Design the support for the gas shut-off valve at the back of a catering grill.

Datum: the top edge of the base's vertical rear wall, a stainless sheet that reaches 78 mm down.

- The valve weighs 0.6 kg. Its flat underside is 64 mm wide and 40 mm deep and sits level, 20 mm above the datum.
- Two M5 threads in that underside are 24 mm apart, side by side, 65 mm behind the wall. Their screws come from below.
- A stiff gas hose may pull with 50 N in any direction.
- The valve must come off for replacement without disturbing the base.
- The place is warm and greasy.
- Yearly need: 120.

The valve needs a level seat behind an upright wall, which is an angle. One piece of 3.04 mm 304 sheet, laser-cut and folded once, makes it. At 120 a year a single bend needs no tooling.

The shelf is 80 mm wide and 87 mm deep. The valve's flat underside ends 85 mm behind the wall, so it is supported over its whole depth. Two 5.5 mm holes take the M5 screws from below, and the valve comes off upward.

The other leg drops 70 mm from the shelf. Its upper 20 mm stands above the wall, and the lower 50 mm lies against it for welding.

Hose pull and weight together are 56 N at 65 mm, or 3.6 Nm. Over the 80 mm width that bends the sheet to about 30 MPa, so it needs no gusset.

The part in CadQuery (millimetres):

```python
"""Valve bracket. z = 0 is the top of the shelf, 20 above the wall's top edge; y runs back from the wall's rear face."""

import cadquery as cq

SKIN = 1.52
SHEET = 1.9
BRACKET = 3.04
BEND_R = {SKIN: 2, SHEET: 2, BRACKET: 4}
CLEAR = {3: 3.4, 4: 4.5, 5: 5.5, 6: 6.6, 8: 9, 10: 11}
BASE_Y = (-95, 560)
VALVE_Y = 625

bracket = (
    cq.Workplane("YZ")
    .polyline([
        (VALVE_Y - BASE_Y[1] + 22, 0),
        (0, 0),
        (0, -70),
        (BRACKET, -70),
        (BRACKET, -BRACKET),
        (VALVE_Y - BASE_Y[1] + 22, -BRACKET),
    ])
    .close()
    .extrude(40, both=True)
)
bracket = bracket.edges(cq.selectors.NearestToPointSelector((0, BRACKET, -BRACKET))).fillet(BEND_R[BRACKET])
bracket = bracket.edges("|X and <Y and >Z").fillet(BEND_R[BRACKET] + BRACKET)

bracket = (
    bracket.copyWorkplane(cq.Workplane("XY"))
    .pushPoints([(x, VALVE_Y - BASE_Y[1]) for x in (-12, 12)])
    .hole(CLEAR[5], BRACKET)
)

result = bracket
```
